- Holds a seam sensor beside a welding torch. It is clamped between the torch's mount and the adapter on the robot's tool flange.
- Datum: tool axis; u points toward the sensor, v lies square to it.
- Adapter: face 100 mm across, with a 49.96 mm spigot that goes on into the torch. A 6 mm pin at u −40, v 0 sets the angle.
- Torch mount: 90 mm across, held by four M5 screws on a 74 mm circle, at 30° either side of the v axis.
- Sensor: 0.57 kg, with two M5 threads at u 85, v −25 and 35. Its weight acts about 70 mm ahead of the plate.
- The sensor must return to the same place after a torch change.
- Spatter. 1,500 a year.

Flat 5052 sheet, 5 mm thick, does this job with no bend to spoil the sensor's angle. It is laser cut and left bare.

The load is small: 5.6 N × 70 mm = 0.39 Nm. Where the plate leaves the torch it is 98 mm wide, so the stress is about 1 MPa. The thickness gives stiffness. The bore is too short to hold the plate square and only centres it; the adapter's face, against which it is clamped, keeps it square.

A laser edge is too rough to locate by. The middle hole is cut at 47 mm and then bored to 50, which leaves 0.04 mm of play on the spigot. The pin hole is reamed to 6.05 mm. These two bring the sensor back to its place; the screw holes have clearance.

The spigot enters from the adapter's side, z = 0, so the bore has its 0.5 mm lead-in there. A turning tool with a 0.4 mm nose leaves that radius in the corner at the spigot's root. A sharp edge would ride on it and keep the plate nearly 0.3 mm off the adapter's face; the chamfer clears it.

The outline runs round three circles, 48 mm in radius at the torch and 10 mm at the two outer corners. It covers the torch's seat and carries both sensor screws with no sharp corner.

The model, in build123d:

```python
"""Sensor plate."""

import math
from typing import NamedTuple
from build123d import *

WRIST_LENGTH = 200
CLEAR_BORE = 50  # the middle hole, on the adapter's spigot
STOCK = 3  # on cast faces that are machined
LEAD = 0.5  # lead-in chamfer of seats and shafts
CORD_GROOVE = (1.5, 3)  # milled; the cord is squeezed by a quarter
RING_LEAD = (1, 30)
PITCH = {3: 0.5, 4: 0.7, 5: 0.8, 6: 1, 8: 1.25, 10: 1.5, 12: 1.75, 16: 2}
CLEARANCE = {3: 3.4, 4: 4.5, 5: 5.5, 6: 6.6, 8: 9, 10: 11, 12: 13.5, 16: 18.5}
COUNTERBORE = {3: 6.5, 4: 8, 5: 10, 6: 11, 8: 15, 10: 18, 12: 20, 16: 34}
DRILL_POINT = 140
REACH = 155  # a seat or a flat is clear this far above its level
CENTRE = (0, 0)


def ring(radius, count, first=0, about=CENTRE, step=None):
    """Spots on a circle."""
    angles = [math.radians(first + k * (step or 360 / count)) for k in range(count)]
    return tuple((about[0] + radius * math.cos(a), about[1] + radius * math.sin(a)) for a in angles)


def polar(radius, angle, about=CENTRE):
    return ring(radius, 1, angle, about)[0]


def grid(us, vs):
    return tuple((u, v) for u in us for v in vs)


def sign(side):
    return 1 if side[0] == "+" else -1


def opposite(side):
    return "+-"[side[0] == "+"] + side[1]


def point(axis, spot, level):
    u, v = spot
    return {"X": (level, u, v), "Y": (u, level, v), "Z": (u, v, level)}[axis[-1]]


def plane(axis, level):
    return {"X": Plane.YZ.offset(level), "Y": Plane.XZ.offset(-level), "Z": Plane.XY.offset(level)}[axis[-1]]


def facing(side, spot, level):
    """The place of a part whose own z points to that side."""
    return Plane(point(side, spot, level), x_dir=point(side, (1, 0), 0), z_dir=point(side, CENTRE, sign(side))).location


class Seat(NamedTuple):
    """Round faces, bores and counterbores, cut down to a level. mouth: the level of a fit's lead-in; steep: an O-ring goes in."""
    side: str
    spots: tuple
    d: float
    level: float
    mouth: float = None
    steep: bool = False

    @property
    def lead(self):
        """Width and depth of the lead-in."""
        return (RING_LEAD[0], RING_LEAD[0] / math.tan(math.radians(RING_LEAD[1]))) if self.steep else (LEAD, LEAD)


class Mouth(Seat):
    """Only the lead-in of a bore that is cut from its other end."""


class BackFace(Seat):
    """A round face that looks away from the spindle, cut through the bore in its middle."""


class Flat(NamedTuple):
    """A milled face or opening: u0, u1, v0, v1 with round corners."""
    side: str
    box: tuple
    level: float
    r: float = 12


class Groove(Flat):
    """A groove, as for a sealing cord: box and r are its middle line, level its floor."""


class Slot(NamedTuple):
    """A keyway or notch between two spots, milled from a level with a cutter of its width."""
    side: str
    spots: tuple
    level: float
    d: float
    depth: float


class Holes(NamedTuple):
    """Drilled from a level; with a pitch they are tapped to their depth."""
    side: str
    spots: tuple
    level: float
    d: float
    depth: float
    pitch: float = 0
    reamed: bool = False
    tip: float = DRILL_POINT


class Screws(NamedTuple):
    """A pattern of socket cap screws whose heads bear at a level, and the holes that it needs."""
    side: str
    spots: tuple
    level: float
    d: int
    length: int

    def places(self):
        return [facing(self.side, spot, self.level) for spot in self.spots]

    def tapped(self, face):
        return Holes(self.side, self.spots, face, self.d, self.length - abs(face - self.level) + 2 * PITCH[self.d], PITCH[self.d])

    def clear(self, far):
        return Holes(self.side, self.spots, self.level, CLEARANCE[self.d], abs(far - self.level) + 1)

    def clear_from(self, far):
        return self.clear(far)._replace(side=opposite(self.side), level=far)

    def sunk(self, d=None):
        return Seat(self.side, self.spots, d or COUNTERBORE[self.d], self.level)

    def about(self, centre):
        return self._replace(spots=tuple((u + centre[0], v + centre[1]) for u, v in self.spots))


class Sheet(NamedTuple):
    """Corners are (x, y) or (x, y, radius), anticlockwise; holes are (x, y, d). Bends have a radius of one thickness."""
    t: float
    corners: tuple
    holes: tuple = ()
    flanges: tuple = ()


def holes_for(screws):
    return tuple((u, v, CLEARANCE[screws.d]) for u, v in screws.spots)


def oblong(u0, u1, v0, v1, r):
    """An outline is a belt round circles (u, v, r), anticlockwise; a negative radius is a hollow."""
    return tuple(dict.fromkeys(((u0 + r, v0 + r, r), (u1 - r, v0 + r, r), (u1 - r, v1 - r, r), (u0 + r, v1 - r, r))))


DRUM_R = 208
UNDERSIDE = 8
FLOOR_SCREWS = Screws("-Z", ring(DRUM_R - 6, 6, 30), UNDERSIDE - 2, 4, 10)
CABLE_BOX = ((-47, 324, 15), (66, 324, 15), (0, 440, 15), (-47, 440, 15))
OUTLET_T = 8
OUTLET_AT, OUTLET_D = (-15, 389), 56
ADAPTER_T = 14
TOOL_PIN = polar(40, 180)
SENSOR_PLATE_T = 5
MOUNT_FACE = WRIST_LENGTH + ADAPTER_T + SENSOR_PLATE_T
MOUNT_SCREWS = Screws("+X", ring(37, 2, 60, step=60) + ring(37, 2, 240, step=60), MOUNT_FACE + 8, 5, 25)
SENSOR_SCREWS = Screws("-X", grid((85,), (-25, 35)), MOUNT_FACE - SENSOR_PLATE_T, 5, 12)


def tangents(circles):
    """The straight runs of a belt round circles."""
    runs = []
    for (u0, v0, r0), (u1, v1, r1) in zip(circles, circles[1:] + circles[:1]):
        normal = math.atan2(v1 - v0, u1 - u0) - math.acos((r0 - r1) / math.hypot(u1 - u0, v1 - v0))
        runs.append(((u0 + r0 * math.cos(normal), v0 + r0 * math.sin(normal)), (u1 + r1 * math.cos(normal), v1 + r1 * math.sin(normal)), normal))
    return runs


def belt(axis, level, circles, inset=0):
    circles = [(u, v, r - inset) for u, v, r in circles]
    with BuildSketch(plane(axis, level)) as outline:
        if len(circles) == 1:
            with Locations(circles[0][:2]):
                Circle(circles[0][2])
        else:
            runs = tangents(circles)
            with BuildLine():
                for (u, v, r), before, after in zip(circles, runs[-1:] + runs, runs):
                    sweep = (after[2] - before[2]) % math.tau - (math.tau if r < 0 else 0)
                    ThreePointArc(before[1], polar(r, math.degrees(before[2] + sweep / 2), (u, v)), after[0])
                    Line(after[0], after[1])
            make_face()
    return outline.sketch


def polygon(on, corners):
    """A sketch through (u, v) or (u, v, corner radius)."""
    with BuildSketch(on) as outline:
        with BuildLine():
            Polyline(*[c[:2] for c in corners], close=True)
        make_face()
        for c in corners:
            if len(c) > 2:
                fillet(outline.vertices().sort_by_distance((*c[:2], 0))[0], c[2])
    return outline.sketch


def turned(axis, profile, spot=CENTRE, mode=Mode.ADD):
    """Revolves (radius, level) about an axis through a spot."""
    along, across = Vector(point(axis, CENTRE, 1)), Vector(point(axis, (1, 0), 0))
    on = Plane(point(axis, spot, 0), x_dir=across, z_dir=across.cross(along))
    revolve(polygon(on, profile), Axis(on.origin, along), mode=mode)


def sleeve(inner, outer, start, end):
    return ((inner / 2, start), (outer / 2, start), (outer / 2, end), (inner / 2, end))


def rod(axis, spots, d, start, end, mode=Mode.ADD):
    with Locations(*[facing("+" + axis, spot, (start + end) / 2) for spot in spots]):
        Cylinder(d / 2, abs(end - start), mode=mode)


def prism(axis, circles, start, end, mode=Mode.ADD):
    extrude(belt(axis, start, circles), abs(end - start), dir=point(axis, CENTRE, end - start), mode=mode)


def bored_profile(feature):
    """What a feature takes away round each of its spots: (radius, height above its level)."""
    r = feature.d / 2
    if isinstance(feature, Seat):
        if feature.mouth is None:
            return sleeve(0, feature.d, 0, REACH)
        mouth = abs(feature.mouth - feature.level)
        if isinstance(feature, Mouth):
            return ((0, 0), (r + feature.lead[0] * (1 - mouth / feature.lead[1]), 0), (r + feature.lead[0], mouth), (0, mouth))
        return ((0, 0), (r, 0), (r, mouth - feature.lead[1]), (r + feature.lead[0], mouth), (0, mouth))
    core = r - feature.pitch / 2
    depth = feature.depth + 2 * feature.pitch
    thread = ((core, -feature.depth), (r, -feature.depth)) if feature.pitch else ()
    return ((0, -depth - core / math.tan(math.radians(feature.tip / 2))), (core, -depth), *thread, (r, 1), (0, 1))


def cutters(feature):
    """The solids that a feature takes away."""
    if isinstance(feature, BackFace):
        return cutters(Seat(opposite(feature.side), *feature[1:]))
    with BuildPart() as cutter:
        if isinstance(feature, Groove):
            for inset, mode in ((-CORD_GROOVE[1] / 2, Mode.ADD), (CORD_GROOVE[1] / 2, Mode.SUBTRACT)):
                extrude(belt(feature.side, feature.level, oblong(*feature.box, feature.r), inset), CORD_GROOVE[0] + 1, dir=point(feature.side, CENTRE, sign(feature.side)), mode=mode)
        elif isinstance(feature, Flat):
            prism(feature.side, oblong(*feature.box, feature.r), feature.level, feature.level + sign(feature.side) * REACH)
        elif isinstance(feature, Slot):
            prism(feature.side, [(*spot, feature.d / 2) for spot in feature.spots], feature.level - sign(feature.side) * feature.depth, feature.level + sign(feature.side) * STOCK)
        else:
            turned("Z", bored_profile(feature))
    return [cutter.part] if isinstance(feature, (Flat, Slot)) else [facing(feature.side, spot, feature.level) * cutter.part for spot in feature.spots]


def machine(features):
    """Takes milled faces, seats and holes out of the piece that is being built: first the faces, then the holes."""
    for kinds in ((Flat, Seat), (Holes, Slot)):
        if tools := [tool for feature in features if isinstance(feature, kinds) for tool in cutters(feature)]:
            add(tools, mode=Mode.SUBTRACT)


def sheet_piece(sheet):
    """A blank on z = 0 with its bent legs."""
    t = sheet.t
    with BuildPart() as piece:
        extrude(polygon(Plane.XY, sheet.corners), t, dir=(0, 0, 1))
        for x, y, d in sheet.holes:
            rod("Z", ((x, y),), d, 0, t, Mode.SUBTRACT)
        for leg in sheet.flanges:
            edge = Vector(leg.b) - Vector(leg.a)
            out, up = edge.normalized().cross(Vector(0, 0, 1)), Vector(0, 0, leg.way)
            root = Vector(*leg.a, t if leg.way < 0 else 0)
            with BuildSketch(Plane(root, x_dir=out, z_dir=out.cross(up))) as section:
                with BuildLine():
                    RadiusArc((0, 0), (2 * t, 2 * t), -2 * t)
                    Polyline((2 * t, 2 * t), (2 * t, 2 * t + leg.length), (t, 2 * t + leg.length), (t, 2 * t))
                    RadiusArc((t, 2 * t), (0, t), t)
                    Line((0, t), (0, 0))
                make_face()
            extrude(section.sketch, edge.length, dir=edge)
            for along, high, d in leg.holes:
                with Locations(Plane(root + edge.normalized() * along + up * (2 * t + high) + out * 1.5 * t, z_dir=out)):
                    Cylinder(d / 2, t + 0.2, mode=Mode.SUBTRACT)
    return piece.part


def disc(r):
    return ((0, 0, r),)


BASE_FLOOR = Sheet(2, disc(DRUM_R), holes_for(FLOOR_SCREWS))
OUTLET_PLATE = Sheet(OUTLET_T, CABLE_BOX, ((*OUTLET_AT, OUTLET_D),))
SENSOR_PLATE = Sheet(SENSOR_PLATE_T, ((0, 0, 48), (92, -35, 10), (92, 45, 10)), ((0, 0, CLEAR_BORE - 3), *holes_for(MOUNT_SCREWS), *holes_for(SENSOR_SCREWS)))
SENSOR_PLATE_CUTS = [Seat("-Z", (CENTRE,), CLEAR_BORE, SENSOR_PLATE_T + 0.5, 0),  # its lead-in is on the adapter's side, where the spigot enters
                     Holes("+Z", (TOOL_PIN,), SENSOR_PLATE_T, 6.05, SENSOR_PLATE_T + 1, reamed=True)]
BELTED = (BASE_FLOOR, OUTLET_PLATE, SENSOR_PLATE)  # their corners are circles that the outline runs round
sheet = SENSOR_PLATE
cuts = SENSOR_PLATE_CUTS

with BuildPart() as piece:
    if sheet in BELTED:
        prism("Z", sheet.corners, 0, sheet.t)
        for x, y, d in sheet.holes:
            rod("Z", ((x, y),), d, 0, sheet.t, Mode.SUBTRACT)
    else:
        add(sheet_piece(sheet))
    machine(cuts)

result = piece.part
```
